Wheel centre for a 100 mm tyre on a thrown robot; 2,000 a year. Axial places are from the tyre's middle plane, outward positive.

- Bush, pressed in: 25 mm inside and 28 outside, from −11.5 to +5, with a flange 35 × 1.5 at the inner end. It must end with 0.15 mm of running play on its 24.81 mm axle.
- Tyre beads: 58.8 mm bore, 2 mm thick, outer faces at ±10.5. The tyre does not stretch far and is filled with crushable foam, which should be as deep as possible.
- A separate ring clamps the inner bead, with eight 2.2 mm screws on a 46 mm circle. The bead sits on the ring's own lip, 58.8 mm outside and 53.6 inside, which reaches over the wheel centre from −10.5 to −7.1.
- Drive plate: bears at +9, four 2.2 mm screws on the same circle, 0.55 N m.
- A 35 mm shim and a circlip need room from +5 to +9.
- Hub cap: four 3.6 mm snap studs on a 44.2 mm circle.
- Landing: about 6.4 kN radially through the foam, from any direction, of which 5.1 kN reaches the axle.

The load can come from any side, so the rim is a sleeve and a barrel joined by many equal ribs. Glass-filled nylon is stiff and light, and moulding makes the ribs free of extra work.

There are 16 ribs, 1.6 mm thick at the web and about 1.3 at the open side, with rounded roots, so a blow is never far from one. They stand on a 1.9 mm web at the outer side, and the hollows between them open inward for a straight pull. The barrel's wall is 2.0 to 2.4 mm, as both its faces are drafted. Its outside is 53.8 mm across at the web, 2.5 mm deeper than the bead seats, which gives that depth to the foam. It narrows to 53.4 at the open end, where it enters the ring's lip with 0.2 mm of play.

Only the outer bead has a flange here. The inner side is open, so the rim slides into the tyre, and the clamp ring closes it.

A moulded bore would not hold the bush's play. It is moulded small and turned to 27.95 mm, together with the flange's seat. Screw bosses have 1.8 mm holes for thread-forming screws.

CAD program (build123d, mm):

```python
"""Rim. The bush's bore is moulded small, and then turned together with the seat of its flange.

Built along the axle, outward toward +z: z = 0 is the robot's middle plane, and the tyre's middle plane lies at z = 66.5.
"""

from math import cos, radians, sin
from build123d import *

TRACK = 133
DRAFT, LEAST_DRAFT = 0.75, 0.55  # degrees: default of posts(), which every hole here overrides; on all walls of the hollows
PILOT_D = 1.8  # for 2.2 mm thread-forming screws
RIM_BORE = 27.95
BUSH_OD = 28
BUSH_L = 16.5
BUSH_FLANGE_T = 1.5
BUSH_Z = 55
BUSH_END = BUSH_Z + BUSH_L
SHIM_D = 35
SHIM_T = 0.5
END_PLAY = 0.2
CLIP_SLOT = 1.3
CLIP_EDGE = 1.7
CLIP_Z = BUSH_END + END_PLAY + SHIM_T
TUBE_END = CLIP_Z + CLIP_SLOT + CLIP_EDGE
DRIVE_PLATE_Z = TUBE_END + 0.3
WHEEL_Z = TRACK / 2
MOUTH_R = 32.8
BEAD_T = 2
BEAD_GAP = 17
BEAD_R, RIM_WALL, FLANGE_T = 29.4, 1.5, 1.5
BARREL_R, BARREL_WALL = 26.9, 2.3  # a well between the bead seats, which deepens the foam
BEAD_Z = (WHEEL_Z - BEAD_GAP / 2 - BEAD_T, WHEEL_Z + BEAD_GAP / 2 + BEAD_T)  # outer faces of both beads
RIM_TOP, RIM_WEB, RIM_BOSS = BEAD_Z[1] + FLANGE_T, 1.9, 4.5
RIM_RIBS, RIM_RIB, RIM_ROOT = 16, 1.6, 0.8  # count, thickness at the web and radius at both ends
DISC_PCD = 46
DISC_SCREWS = 8
SLEEVE_R, CLIP_ROOM_R = BUSH_OD / 2 + 2.2, SHIM_D / 2 + 0.3
STUDS = 4
STUD_PCD = 44.2
STUD_D = 3.6
STUD_ANGLE = 13.5  # between two of the rim's ribs


def outline(*corners):
    """A flat figure through (u, v) corners; a third number rounds that corner."""
    with BuildSketch() as figure:
        Polygon(*[c[:2] for c in corners], align=None)
        for u, v, *radius in corners:
            if radius:
                fillet(figure.vertices().sort_by_distance((u, v, 0))[0], radius[0])
    return figure.sketch


def posts(places, d, start, end, mode=Mode.ADD, plane=Plane.XY, draft=DRAFT):
    """Drafted bosses or cored holes: d across at start, narrowing toward end."""
    with BuildSketch(plane.offset(start)) as rounds:
        with Locations(*places):
            Circle(d / 2)
    extrude(rounds.sketch, amount=end - start, taper=draft, mode=mode)


def ring_places(d, count, start=0.0):
    return [(d / 2 * cos(radians(start + 360 * k / count)), d / 2 * sin(radians(start + 360 * k / count))) for k in range(count)]


DISC_HOLES = ring_places(DISC_PCD, DISC_SCREWS)
DRIVE_HOLES = DISC_HOLES[::2]
STUD_PLACES = ring_places(STUD_PCD, STUDS, STUD_ANGLE)
LEAD_IN = 0.4


def rim_cells():
    """The plan of the hollows between the rim's sleeve, barrel, ribs and screw bosses, at their floor."""
    barrel, boss = BARREL_R - BARREL_WALL - 0.1, RIM_BOSS / 2 + 0.15
    with BuildSketch() as cells:
        Circle(barrel)
        Circle(SLEEVE_R + 0.1, mode=Mode.SUBTRACT)
        with PolarLocations(barrel / 2, RIM_RIBS):
            Rectangle(barrel + 1, RIM_RIB, mode=Mode.SUBTRACT)
        with PolarLocations(DISC_PCD / 2, DISC_SCREWS):
            SlotCenterPoint((boss, 0), (0, 0), 2 * boss, mode=Mode.SUBTRACT)
        fillet([v for v in cells.vertices() if not DISC_PCD / 2 - 1 < Vector(v).length < barrel - 0.01], RIM_ROOT)
    return cells.sketch


bore = RIM_BORE

inner, web, slope = BEAD_Z[0], DRIVE_PLATE_Z - RIM_WEB, 0.2
seat, room, step, face = bore / 2, BEAD_R - RIM_WALL, CLIP_ROOM_R + RIM_WEB, BUSH_Z + BUSH_FLANGE_T
with BuildPart() as rim:
    revolve(Plane.XZ * outline((seat + slope * (bore < RIM_BORE), inner), (seat, BUSH_END), (CLIP_ROOM_R, BUSH_END), (CLIP_ROOM_R + 0.1, DRIVE_PLATE_Z), (room - 0.1, DRIVE_PLATE_Z, 0.5), (room, RIM_TOP),
                               (MOUTH_R - 0.3, RIM_TOP), (MOUTH_R - 0.3, BEAD_Z[1]), (BEAD_R, BEAD_Z[1]), (BEAD_R - 0.05, web + LEAD_IN), (BEAD_R - 0.05 - LEAD_IN, web),
                               (BARREL_R, web, 0.4), (BARREL_R - slope, inner + LEAD_IN), (BARREL_R - slope - LEAD_IN, inner)))
    with BuildPart(mode=Mode.SUBTRACT):
        extrude(Pos(Z=web) * rim_cells(), amount=web - inner, dir=(0, 0, -1), taper=-LEAST_DRAFT)
        revolve(Plane.XZ * outline((0, web), (step, web), (step - 0.1, BUSH_END - RIM_WEB, 1), (0, BUSH_END - RIM_WEB)), mode=Mode.SUBTRACT)
    if bore == RIM_BORE:
        revolve(Plane.XZ * outline((0, inner), (CLIP_ROOM_R, inner), (CLIP_ROOM_R, face), (seat + LEAD_IN, face), (seat, face + LEAD_IN), (0, face + LEAD_IN)), mode=Mode.SUBTRACT)
    posts(DISC_HOLES, PILOT_D, inner, inner + 7.5, Mode.SUBTRACT, draft=0)
    posts(DRIVE_HOLES, PILOT_D, DRIVE_PLATE_Z, DRIVE_PLATE_Z - 6.5, Mode.SUBTRACT, draft=0)
    posts(STUD_PLACES, STUD_D + 0.1, DRIVE_PLATE_Z, web - 1, Mode.SUBTRACT, draft=0)

result = rim.part
```
